The table of a flame-cutting machine has long side tubes, 80 mm square with 4 mm walls, lying parallel at 1,100 mm centres with their centre lines 140 mm above the floor. This part joins two neighbouring tubes at each row of legs and keeps them upright and at their distance; the bars that carry the plate pass 190 mm above the floor. Dragging a 6.3 tonne plate across the table pushes about 3 kN along each one, people step on it when they clear scrap, and hot slag falls on it; we need 1,200 a year.

Between the faces of the side tubes there are 1,100 − 80 = 1,020 mm, and that is the length of this part. I saw it square from 80 x 80 x 4 tube in S235 and weld it between them.

Strength would allow much less. The 3 kN push gives under 3 MPa in the section. A person's 1 kN at mid-length gives 255 N m at most, or about 9 MPa.

I keep the 80 mm section for the joint. Its top and bottom lie flush with the side tubes, and its end covers the full height of their faces, so the welds hold the sides against tipping. The 4 mm wall matches theirs, which lets one weld setting suit both, and it stands falling slag better than thin tube. The top is 180 mm above the floor, 10 mm below the bars. There are no holes and no end shaping, only two saw cuts.

The model, in build123d:

```python
"""Table tie, drawn standing on end with the origin at its middle; in the table it lies level, its centre line 140 mm above the floor."""

from build123d import *

TABLE_X = 1100
TABLE_TUBE = 80
TABLE_WALL = 4


def flat_rims(part):
    """The cut edges on both faces of a flat sheet, or both ends of a tube, without round holes."""
    return [e for e in part.faces().filter_by(Axis.Z).edges() if not e.is_closed]


def break_edges(edges, size):
    """Chamfers edges of the open part; a size of 0 leaves the blank as it is cut."""
    if size:
        chamfer(edges, size)


def box_tube(w, h, wall, r, plane=Plane.XY):
    with BuildSketch(plane) as tube:
        RectangleRounded(w, h, r)
        RectangleRounded(w - 2 * wall, h - 2 * wall, r - wall, mode=Mode.SUBTRACT)
    return tube.sketch


length = TABLE_X - TABLE_TUBE
edge = 0

with BuildPart() as p:
    extrude(box_tube(TABLE_TUBE, TABLE_TUBE, TABLE_WALL, 2 * TABLE_WALL), amount=length / 2, both=True)
    break_edges(flat_rims(p.part), edge)

result = p.part
```
